A welding robot's shoulder motor needs shielding from spatter, dust and knocks. Measure from the motor's level axis (x forward, z up) and outward from the inner face of the upright that carries it.

- Upright: 26 mm thick, reaching 100 forward and 100 above the axis. Its foot runs down and to the rear.
- Motor: 130 mm square, from 26 to 178 out; from 151 out it narrows to an octagon 104 mm across. Its two plugs leave rearward at x -77, z +18, at 54 and 78 out.
- Two posts with M4 threads end 126 out, at (-82, -32) and (-18, -80).
- Two grease points, 13 out: a nipple at radius 103.5, 108° up from forward, which stands 10 mm proud; a flush M6 outlet plug at radius 100.5, 16° below forward. Both must stay reachable.

The motor warms up in use. Fitters must be able to remove the cover without touching motor or cables. 150 a year.

The cover has to wrap a motor, an upright and cables in one piece, so I mould it in ABS, coloured through so that scratches don't show. Walls are 3 mm, and 2 mm round the screw pockets. The sides lean in by 6 to 10 mm over the first 142 mm, which lets the deep shell leave its mould.

Without its lug it is about 222 x 230 mm at the rim, and it is 205 mm deep, leaving 24 mm between the motor's end and the end wall. Two drafted pockets run in from outside to the posts, so short M4 screws clamp only 3 mm of plastic and a long key reaches them.

The lower rear is cut away to 94 mm out. That clears the upright's foot and both plugs, and the cover pulls straight off over them. A lug at the lower front hoods one grease point. A 10 mm hole leads to the plug and an 18 mm one to the nipple, and a 6 mm vent goes through the end wall. The nipple ends under the skin, and a common grease coupler, about 15 mm across, couldn't pass a 10 mm hole. The 18 mm hole lets it through and leaves 4 mm to the rim. The two side holes are drilled in a jig, which saves slides in the mould.

The part in build123d (millimetres):

```python
"""Shoulder cover. The motor's axis lies at x 150, z 450, and the upright's inner face at y 22; y runs outward."""

import math
from functools import cache
from typing import NamedTuple
from build123d import *

SHOULDER_OUT, SHOULDER_UP = 150, 450  # the motor's axis, forward and up from the origin
X, Y, Z = Vector(1, 0, 0), Vector(0, 1, 0), Vector(0, 0, 1)
HERE = Location()
CUT = Mode.SUBTRACT
UP = (Align.CENTER, Align.CENTER, Align.MIN)
METRIC = {3: (0.5, 3.4, 5.5, 6.5, 2.5), 4: (0.7, 4.5, 7, 8.5, 3), 5: (0.8, 5.5, 8.5, 9.5, 4), 6: (1, 6.6, 10, 11.5, 5), 8: (1.25, 9, 13, 15, 6), 10: (1.5, 11, 16, 18, 8)}


def at(point, way=Z, turn=0):
    """The place at a point with its z along a way."""
    way = Vector(way).normalized()
    across = Y if abs(way.X) > 0.7 else X
    return Plane(origin=Vector(point), x_dir=across - way * across.dot(way), z_dir=way).location * Rot(0, 0, turn)


def rect(u0, u1, v0, v1):
    return [(u0, v0), (u1, v0), (u1, v1), (u0, v1)]


def inset(corners, gap):
    """The outline moved inward by a gap."""
    points = [Vector(*c[:2]) for c in corners]
    hand = math.copysign(1, sum(a.cross(b).Z for a, b in zip(points, points[1:] + points[:1])))
    out = []
    for k, (p, c) in enumerate(zip(points, corners)):
        a, b = (Z.cross(side.normalized()) * hand for side in (p - points[k - 1], points[(k + 1) % len(points)] - p))
        q = p + (a + b) * (gap / (1 + a.dot(b)))
        out.append((q.X, q.Y, *(max(r - gap, 1) if r else 0 for r in c[2:])))
    return out


def outline(axis, level, corners, radius=0):
    """A face across an axis through corners (u, v) or (u, v, radius); u, v are the other two axes in order."""
    points = [Vector({"x": (level, c[0], c[1]), "y": (c[0], level, c[1]), "z": (c[0], c[1], level)}[axis]) for c in corners]
    turns = []
    for k, (p, c) in enumerate(zip(points, corners)):
        r = c[2] if len(c) > 2 else radius
        a, b = (points[k - 1] - p).normalized(), (points[(k + 1) % len(points)] - p).normalized()
        half = math.acos(max(-1, a.dot(b))) / 2
        turns.append((p + a * (r / math.tan(half)), p + (a + b).normalized() * (r / math.sin(half) - r), p + b * (r / math.tan(half))) if r else (p,))
    edges = []
    for turn, following in zip(turns, turns[1:] + turns[:1]):
        edges += [Edge.make_three_point_arc(*turn)] if len(turn) > 1 else []
        edges.append(Edge.make_line(turn[-1], following[0]))
    return Face(Wire(edges))


def faceted(axis, rows, radius=0, mode=Mode.ADD):
    """A ruled loft through outlines (level, corners)."""
    add(Solid.make_loft([outline(axis, level, corners, radius).outer_wire() for level, corners in rows], ruled=True), mode=mode)


def rod(points, way, d, length, mode=Mode.ADD):
    """Cylinders from points along a way; cones if d is a pair."""
    with Locations(*(at(p, way) for p in (points if isinstance(points, list) else [points]))):
        if isinstance(d, tuple):
            Cone(d[0] / 2, d[1] / 2, length, align=UP, mode=mode)
        else:
            Cylinder(d / 2, length, align=UP, mode=mode)


def stairs(start, steps):
    """Profile points of steps (diameter, z where it ends); a pair of diameters is a cone."""
    points = []
    for d, end in steps:
        first, last = d if isinstance(d, tuple) else (d, d)
        points += [p for p in ((first / 2, start), (last / 2, end)) if p not in points[-1:]]
        start = end
    return points


def bore(points, way, *steps, lead=0, on=HERE):
    """Stepped holes (diameter, depth) from points along a way; on is the place of the piece in its link."""
    wall = stairs(0, steps)
    mouth = [(wall[0][0] + lead, 0), (wall[0][0], lead)] if lead else wall[:1]
    tool = Solid.revolve(outline("y", 0, [(0, 0), *mouth, *wall[1:], (0, steps[-1][1])]), 360, Axis.Z)
    add([on.inverse() * at(p, way) * tool for p in (points if isinstance(points, list) else [points])], mode=CUT)


class Bolts(NamedTuple):
    """Cap screws through one piece into another. The spots lie on the tapped face, way points to the heads, grip is the length clamped."""
    size: int
    length: int
    grip: float
    way: Vector
    spots: list

    @property
    def thread(self):
        return self.length - self.grip + 2 * METRIC[self.size][0]


WALL = 3  # moulded covers
J2_AT = Vector(SHOULDER_OUT, 0, SHOULDER_UP)
UPRIGHT_IN, UPRIGHT_OUT = 22, 48  # the upright's inner and outer faces
SHOULDER_RIM = [(112, -60, 44), (109, 54, 70), (56, 114, 66), (-54, 114, 66), (-110, 56, 66), (-110, -62, 30), (-72, -116, 30), (18, -116, 70)]
SHOULDER_BROW = [(106, -56, 44), (102, 52, 60), (50, 108, 50), (-50, 108, 50), (-102, 54, 50), (-102, -56, 30), (-67, -106, 30), (14, -106, 70)]
SHOULDER_CHEEK = [(96, -50, 40), (95, 49, 50), (48, 102, 44), (-50, 103, 44), (-100, 52, 44), (-100, -50, 28), (-62, -95, 28), (14, -96, 60)]
SHOULDER_FACE = [(68, -42, 30), (68, 40, 30), (36, 70, 30), (-54, 78, 30), (-92, 46, 30), (-92, -36, 24), (-54, -70, 24), (14, -74, 50)]
SHOULDER = [(y, [(SHOULDER_OUT + x, SHOULDER_UP + z, r) for x, z, r in corners]) for y, corners in (
    (UPRIGHT_IN, SHOULDER_RIM), (164, SHOULDER_BROW), (195, SHOULDER_CHEEK), (221, SHOULDER_FACE), (227, inset(SHOULDER_FACE, 13)))]
SHOULDER_WALL = [(0, WALL), (0.5, WALL), (1.6, 2.6), (2.7, 1.5), (WALL, 0.6)]  # what the room lies behind and inside each outline
SHOULDER_LUG = [(UPRIGHT_IN, [(236, 448, 3), (281, 428, 10), (279, 398, 10), (226, 378, 3)]), (48, [(236, 445, 3), (277, 426, 10), (275, 399, 10), (226, 380, 3)]),
                (84, [(234, 432, 3), (252, 424, 6), (250, 404, 6), (226, 394, 3)])]


def screw_pockets(bolts, depth):
    """A moulded cover's drafted pockets for its screw heads."""
    d = METRIC[bolts.size][3] + 1
    rod([p + bolts.way * bolts.grip for p in bolts.spots], bolts.way, (d, d + depth / 25), depth, CUT)


def screw_bosses(bolts, depth):
    """The walls round those pockets, taken out of the cover's room."""
    d = METRIC[bolts.size][3] + 5
    rod(bolts.spots, bolts.way, (d, d + depth / 25), depth, CUT)


def cover(outside, room):
    with BuildPart() as shell:
        add(outside)
        add(room, mode=CUT)
    return shell.part


def hollowed(rows):
    """The rows of the room inside a faceted cover."""
    last = rows[-1][0] - WALL
    return [(min(level, last - 3) if k < len(rows) - 1 else last, inset(corners, WALL)) for k, (level, corners) in enumerate(rows)]


COVER_POST = 100
SHOULDER_POSTS = Bolts(4, 8, 0, Y, [Vector(68, UPRIGHT_OUT, 418), Vector(132, UPRIGHT_OUT, 370)])
SHOULDER_SCREWS = Bolts(4, 10, WALL, Y, [p + Y * COVER_POST for p in SHOULDER_POSTS.spots])
J2_PORTS = [(J2_AT + Y * 35 + way * radius, way) for radius, bearing in ((103.5, 108), (100.5, -16)) for way in [X.rotate(Axis.Y, -bearing)]]  # each behind a hole in the cover
SHOULDER_VENT = Vector(110, SHOULDER[-1][0], 442)
SHOULDER_HOLES = [*((mouth + way * out, -way, d) for (mouth, way), out, d in zip(J2_PORTS, (21, 38), (18, 10))), (SHOULDER_VENT + Y * 3, -Y, 6)]  # the first passes a grease coupler
SHOULDER_NOTCHES = [  # for the upright's foot and the motor's cables
    [(10, [(20, 320), (196, 320), (236, 384), (60, 530), (20, 530)]), (54, [(20, 320), (192, 322), (232, 384), (60, 526), (20, 526)])],
    [(10, rect(20, 120, 320, 500)), (116, rect(20, 112, 322, 492))]]


@cache
def shoulder_cover_outside():
    with BuildPart() as outside:
        faceted("y", SHOULDER)
        faceted("y", SHOULDER_LUG)
        screw_pockets(SHOULDER_SCREWS, 90)
    return outside.part


@cache
def shoulder_cover_room():
    with BuildPart() as room:
        faceted("y", [(y - drop, inset(corners, gap)) for (y, corners), (drop, gap) in zip(SHOULDER, SHOULDER_WALL)])
        faceted("y", hollowed(SHOULDER_LUG))
        screw_bosses(SHOULDER_SCREWS, 90 + WALL)
        rod(SHOULDER_SCREWS.spots, Y, 5, WALL)
        for rows in SHOULDER_NOTCHES:
            faceted("y", rows)
    return room.part


@cache
def make_shoulder_cover():
    with BuildPart() as shell:
        add(cover(shoulder_cover_outside(), shoulder_cover_room()))
        for mouth, way, d in SHOULDER_HOLES:
            bore(mouth, way, (d, 18))
    return shell.part


result = make_shoulder_cover()
```
